A magazine of up to 100 kg rides on two toothed belts, one along each side of a conveyor. We need the ledge that holds up one belt's run. Half the weight, 490 N, comes on it, and as the magazine leaves it may bear on only the last 100 mm.

Work from the side plate's inner face and the ledge's top plane, with x from mid-length. The side plate has M5 threads 12 below that plane, at x 0, ±120 and ±240. The belt is 25 wide, its middle 30 from the plate, and slides in a plastic strip that lies on the ledge and takes M4 screws 9 from the plate, at x 0 and ±240. A sheet cover also rests on the ledge and takes M4 screws 53 from the plate, at the same x. Pulleys of radius 25 turn at x ±305, 20 below the plane. Indoors, dry; 200 a year.

A stock section does this job: aluminium angle of 60 x 20 x 3 mm, sawn to 560 and drilled in a jig. The long leg lies flat and reaches past the cover's screws; the short one stands against the side plate.

The weight acts 27 mm from the root of the long leg. On the last 100 mm alone, that is 490 x 27 / (100 x 3² / 6) = 88 MPa, well under the yield of 6061-T6, about 240. At 280 mm each way from the middle, the ends clear the pulleys.

Five 5.5 mm holes in the short leg take the M5 screws. A 3 mm leg is thin for M4 threads, so six 5.4 mm holes in the long one take clinch nuts pressed in from below: three for the strip and three for the cover. The piece is symmetrical end for end, so it serves both sides.

CAD program (CadQuery, mm):

```python
"""Belt angle."""

import cadquery as cq

SIDE_IN = 180
SHAFT_Z = 313
IDLER_D = 46
STRIP_FLOOR = 3
STRIP_SCREW_X = (-240, 0, 240)
STRIP_SCREW_Y = 171
ANGLE, ANGLE_HALF, ANGLE_SCREW_X = (60, 20, 3), 280, (-240, -120, 0, 120, 240)
ANGLE_TOP = SHAFT_Z + IDLER_D / 2 - STRIP_FLOOR
ANGLE_SCREW_Z = ANGLE_TOP - 12
COVER_SCREW_Y = 127
PASS = {3: 3.4, 4: 4.5, 5: 5.5, 6: 6.6, 8: 9}  # clearance holes
CLINCH_HOLE = {4: 5.4, 5: 6.4, 6: 8.7}

STRIP_POINTS = [(x, STRIP_SCREW_Y - SIDE_IN) for x in STRIP_SCREW_X]
ANGLE_NUT_POINTS = STRIP_POINTS + [(x, COVER_SCREW_Y - SIDE_IN) for x in STRIP_SCREW_X]


def make_belt_angle():
    wide, high, wall = ANGLE
    return (
        cq.Workplane("YZ")
        .polyline([(0, 0), (-wide, 0), (-wide, -wall), (-wall, -wall), (-wall, -high), (0, -high)])
        .close()
        .extrude(ANGLE_HALF, both=True)
        .copyWorkplane(cq.Workplane("XZ"))
        .pushPoints([(x, ANGLE_SCREW_Z - ANGLE_TOP) for x in ANGLE_SCREW_X])
        .circle(PASS[5] / 2)
        .cutBlind(wall)
        .copyWorkplane(cq.Workplane("XY"))
        .pushPoints(ANGLE_NUT_POINTS)
        .circle(CLINCH_HOLE[4] / 2)
        .cutBlind(-wall)
    )


result = make_belt_angle()
```
